Two 7008 angular contact bearings stand back to back on a router spindle that runs at 24,000 rpm. We need the spacer between their inner rings: one a motor, 2,000 a year.

It slides onto a journal of 40.006 mm. A lock nut clamps both inner rings and the spacer against a shoulder of 48 mm. The inner rings are about 49 mm across at their faces, with 1 mm corners at the bore; the bearings' seals begin just outside. The spacer between the outer rings is 10.000 mm long, with a bore of 59 mm.

The bearings sit 0.006 to 0.012 mm tight on the journal. This would raise their preload from 65 N to an estimated 350 to 750 N; we want about 200 N. To get there, the inner spacer has to be longer than the outer one by 0.008 mm at the lightest fit and 0.026 mm at the tightest. Draw it for the middle of that range.

Length is the size that matters here. In a back-to-back pair the lock nut draws the inner rings together, and that makes the preload. A longer inner spacer holds them apart and takes back what the tight journal adds. With both spacers equal, the full 350 to 750 N would remain.

- **Length:** 10.017 mm, as (0.008 + 0.026) / 2 = 0.017 mm. Each spacer is ground to suit the measured fit of its own bearings.
- **Outside:** 48 mm, the same as the shaft's shoulder, so both inner rings are pressed over the same width. It stays inside the rings' 49 mm faces, clear of the seals, and 5.5 mm a side from the outer spacer.
- **Bore:** 40.04 mm, 0.017 mm a side over the journal. It slides on by hand but stays nearly central, which helps the balance.
- **Making:** C45 tube, turned, with both end faces ground. A plain ring without steps or holes adds no unbalance of its own.

The model, in build123d:

```python
"""Front inner spacer."""

from build123d import *

FRONT_BORE = 40
FRONT_GAP = 10
SPACER_OFFSET = 0.017  # the front inner spacer is ground so much longer, to suit the measured fit on the journal: 200 N of preload as mounted
FRONT_SHOULDER = 48
SLIP = 0.04


def ring(outside, inside, length):
    return [(outside, 0), (outside, length)], [(inside, 0), (inside, length)]


def revolved(outside, inside):
    with BuildPart() as piece:
        with BuildSketch(Plane.XZ):
            Polygon(*[(d / 2, z) for d, z in (*outside, *inside[::-1])], align=None)
        revolve(axis=Axis.Z)
    return piece.part


FRONT_INNER_SPACER = ring(FRONT_SHOULDER, FRONT_BORE + SLIP, FRONT_GAP + SPACER_OFFSET)

result = revolved(*FRONT_INNER_SPACER)
```
